Four of these tie a sprayer's tank to its frame; we make 600 a year. The tank's weight rests on pads, so they only stop it from sliding or lifting.

At each place a face of the tank and a face of the frame stand at right angles. Take the tank's face as datum. An M10 bolt goes through the frame's face 23 mm from it. At the rear pair, the frame's face is a tube that ends 43 mm from the datum, and nothing should hang below it. At the front pair it is the floor, with 11 mm holes over tubes of 12 mm bore, and the bolts come from below into nuts welded to the lugs. Bolt heads have 22 mm flanges.

The tank is 1.5 mm stainless steel 304. The frame is a weldment, so bolt positions wander by a millimetre or so. On a 30° slope, the full tank of 225 kg puts 550 N on a lug, in any direction. Spray mix drips on them.

An angle with two equal legs serves all four places: one leg is welded to the tank, the other bolted to the frame. It is 304, like the tank, so the weld joins like to like and doesn't rust.

The legs are 42 mm long, 1 mm short of the tube's edge, and 50 mm wide. The hole is 23 mm from the corner and 13 mm across, which gives the rear pair's M10 bolts 1.5 mm of play each way for the frame's errors. The front pair have nuts welded over it, so there the floor's 11 mm holes leave only 0.5 mm. The frame wanders by about twice that, so a front bolt could miss its nut. The frame's designer is therefore asked to open these holes, and the bore of the tubes under them, to 13 mm before any frame is made: (13 - 10) / 2 = 1.5 mm there too. Until they are opened, the risk of a missed nut stands. The bolts' 22 mm flanges still cover the wider bore, and the lug needs no change for it. The bend has a 4 mm inside radius and ends 7 mm from the corner, so the bolt's flange, which begins at 12 mm, sits flat.

The hardest case is a pull straight off the frame. It bends the leg over 16 mm: 550 × 16 / (50 × 3² / 6) = 117 MPa in 3 mm sheet, against a yield of about 210. Laser cutting and one fold finish the piece.

The model, in OpenSCAD:

```openscad
// Tank lug.

$fn = 96;

LOOSE_10 = 13;  // under flange bolts, to take up the welded frame's tolerance
PAD_T = 3;
LUG_W = 50;
LUG_LEG = 42;
LUG_HOLE = 23;
BEND_R = 4;  // inside the bend

eps = 0.1;

function arc(c, r, from, to, n = $fn / 4) =
    [for (i = [0 : n]) let (a = from + (to - from) * i / n) c + r * [cos(a), sin(a)]];

// An angle section with equal legs along x and y, its outer faces on the axes.
module bent_section(leg, t, r) {
    centre = [r + t, r + t];
    polygon(concat(
        [[leg, 0], [leg, t]],
        arc(centre, r, 270, 180),
        [[t, leg], [0, leg]],
        arc(centre, r + t, 180, 270)
    ));
}

difference() {
    rotate([90, 0, 90])
        linear_extrude(LUG_W, center = true)
            bent_section(LUG_LEG, PAD_T, BEND_R);
    translate([0, LUG_HOLE, -eps])
        cylinder(d = LOOSE_10, h = PAD_T + 2 * eps);
}
```
